In the rear bay of a care appliance, a mains board stands next to a pump and a drain. Something must keep a burst joint from spraying the board.

Datum: on the chassis floor, under the middle of the barrier's dry face. x runs to the rear, y toward the water side, z up.

- Live side: the board's edge is at y −3, from z 7.5 to 79.5. Its nearest leads come out at x 15 and first bend at x −16.
- Wet side: tube joints at y 31, z 49.5 and y 43, z 29.5. The pump body lies forward of x −36, from y 25 on.
- A rear panel closes the bay at x 25 and is drawn out rearward.
- Chassis: M4 threads at x ±12, y 13, reached from above.
- Room: z up to 86, below a socket on the rear panel; x forward to −25, where leads from the board cross to the wet side.
- Quantity: 2,000 a year. No load but splashes.

The barrier has to cover the board's height and the first bends of its leads. A wall 83 mm high ends 3.5 mm above the board. At 42 mm wide it reaches from x −21 to 21, past those bends in front and 4 mm short of the panel behind, so the panel still draws out.

Galvanised steel suits a wall between water and mains: it doesn't burn, and it is earthed through the chassis it is screwed to. The 1.5 mm sheet is laser-cut and folded once.

The foot points to the wet side, because only 3 mm is free on the live side. It is 22 mm long. Two 4.8 mm holes take M4 screws from above and allow a little adjustment. With no load to carry, the wall needs no ribs or return flange.

The part in build123d (millimetres):

```python
"""Splash guard. The origin lies under the middle of its wall's dry face."""

from math import radians, tan
from build123d import *

DRAFT = 0.6  # for moulded walls; this sheet part has none
SHEET, BEND_R = 1.52, 1.6
GUARD_X, GUARD_Y, GUARD_W, GUARD_FOOT, GUARD_H = -27, 311, 42, 22, 83  # a wall between the water parts and the power board
GUARD_SCREWS = [(GUARD_X - 13, GUARD_Y + y) for y in (-12, 12)]


def lean(height, draft=DRAFT):
    """How far a drafted wall moves over that height."""
    return abs(height) * tan(radians(draft))


class Turned(BasePartObject):
    """A section of (radius, z) corners, revolved about z."""

    def __init__(self, *corners, arc=360, mode=Mode.ADD):
        with BuildPart() as body:
            with BuildSketch(Plane.XZ):
                Polygon(*corners, align=None)
            revolve(axis=Axis.Z, revolution_arc=arc)
        super().__init__(body.part, mode=mode)


class Peg(Turned):
    """A round peg of diameter d at z0 that narrows by its draft toward z1."""

    def __init__(self, d, z0, z1, draft=0, mode=Mode.ADD):
        super().__init__((0, z0), (d / 2, z0), (d / 2 - lean(z1 - z0, draft), z1), (0, z1), mode=mode)


def folded(corners, width):
    """Sheet of that width along x whose middle runs through those corners (y, z)."""
    with BuildPart() as sheet:
        with BuildSketch(Plane.YZ):
            with BuildLine():
                FilletPolyline(*corners, radius=BEND_R + SHEET / 2)
                offset(amount=SHEET / 2, side=Side.BOTH, kind=Kind.ARC)
            make_face()
            for end, before in ((corners[0], corners[1]), (corners[-1], corners[-2])):  # square ends
                with Locations(Vector(end) + (Vector(end) - Vector(before)).normalized() * SHEET):
                    Rectangle(2 * SHEET, 2 * SHEET, mode=Mode.SUBTRACT)
        extrude(amount=width / 2, both=True)
    return sheet.part


with BuildPart() as guard:
    add(folded([(SHEET / 2, GUARD_H), (SHEET / 2, SHEET / 2), (GUARD_FOOT, SHEET / 2)], GUARD_W))
    with Locations(*[(y - GUARD_Y, GUARD_X - x) for x, y in GUARD_SCREWS]):
        Peg(4.8, 0, SHEET, mode=Mode.SUBTRACT)

result = guard.part
```
